In a small suction syringe, a thumb pushes the piston in against a spring, and the spring then pushes it back. The plunger joins thumb and piston. Heights are from the barrel's inner floor.

- Barrel: bore 12.0 mm, outside 14 mm, open end at 58 mm. A retaining ring inside, 11.5 mm across, starts at 55 mm. The plunger must go in past it once and then stay.
- Piston: rubber, 6 mm long, with a snap socket 4 mm deep, 3.5 mm at the neck and 5 mm inside. Its lips must not be what stops the return.
- Spring, between floor and piston: solid at 16 mm; keep it above 20 mm.
- Stroke: at least 24 mm.
- Thumb: 13 N in use, 100 N by mistake at the end of the stroke.

30,000 a year, used once.

Polypropylene is cheap and lets the disc flex past the ring. The part is moulded lying down and parted along its axis, so disc and pad are crowned by 0.15 mm to release.

A barbed stud holds the piston. Behind it an 11.8 mm disc catches the 11.5 mm ring, so stiff plastic, not rubber, stops the return. The disc still clears the bore by 0.1 mm a side.

The rod is a cross of ribs 1 mm thick and 11.2 mm wide, which passes the ring. Its length puts the thumb pad on the barrel's end after 26.5 mm. The spring is then 21.5 mm long, well clear of solid.

The pad is 13.4 mm across and overlaps the barrel's end by 0.7 mm all round. At 100 N this ring carries 100 N / 28 mm² = 3.6 MPa.

CAD program (CadQuery, mm):

```python
"""Plunger. A cross of ribs between a disc and a thumb pad. It is moulded lying down, so disc and pad are crowned.

The part's z = 0 is the disc's front, which at rest is 53.95 mm above the barrel's floor.
BEAD_Z and BARREL_L are measured from that floor.
"""

import math

import cadquery as cq

DRAFT = 0.6
BARREL_BORE = 12
BARREL_L = 58
BEAD_Z = 55
PISTON_L = 6
ROD_W, ROD_T, PAD_D, PAD_T, CROWN = 11.2, 1, 13.4, 1.5, 0.15
DISC_D = 11.8  # wider than the ring, which it snaps past and then rests on
STROKE = 26.5  # 3 mL; the plunger is short, so that its pad stops on the barrel before the spring closes
STUD_D, STUD_HEAD_D, STUD_L = 3.5, 5, 4
SPRING_L = BEAD_Z + (BARREL_BORE - DISC_D) / 2 - ROD_T - CROWN - PISTON_L
ROD_L = BARREL_L - SPRING_L - PISTON_L + STROKE


def turned(points):
    """A body of revolution about z from (r, z) corners."""
    return cq.Workplane("XZ").polyline(points).close().revolve(360, (0, 0), (0, 1))


def stud():
    """The plunger's barbed nose."""
    neck, head = STUD_D / 2, STUD_HEAD_D / 2
    return turned([(0, 0), (neck, 0), (neck, -STUD_L / 2), (head, -STUD_L / 2), (neck, CROWN - STUD_L), (0, -STUD_L)])


disc, pad, neck = DISC_D / 2, PAD_D / 2, STUD_D / 2
root, reach = ROD_T / 2, ROD_W / 2
tip = root - reach * math.tan(math.radians(DRAFT))
ribs = (
    cq.Workplane("XY", origin=(0, 0, ROD_T))
    .rect(ROD_T, ROD_W)
    .extrude(ROD_L - ROD_T)
    .polyline([(reach, -tip), (reach, tip), (0, root), (-reach, tip), (-reach, -tip), (0, -root)])
    .close()
    .extrude(ROD_L - ROD_T)
)
plunger = (
    stud()
    .union(turned([(0, 0), (neck, 0), (disc, CROWN), (disc, CROWN + ROD_T), (0, 2 * CROWN + ROD_T)]))
    .union(ribs)
    .union(turned([(0, ROD_L - CROWN), (pad, ROD_L), (pad, ROD_L + PAD_T), (0, ROD_L + PAD_T + CROWN)]))
)

result = plunger
```
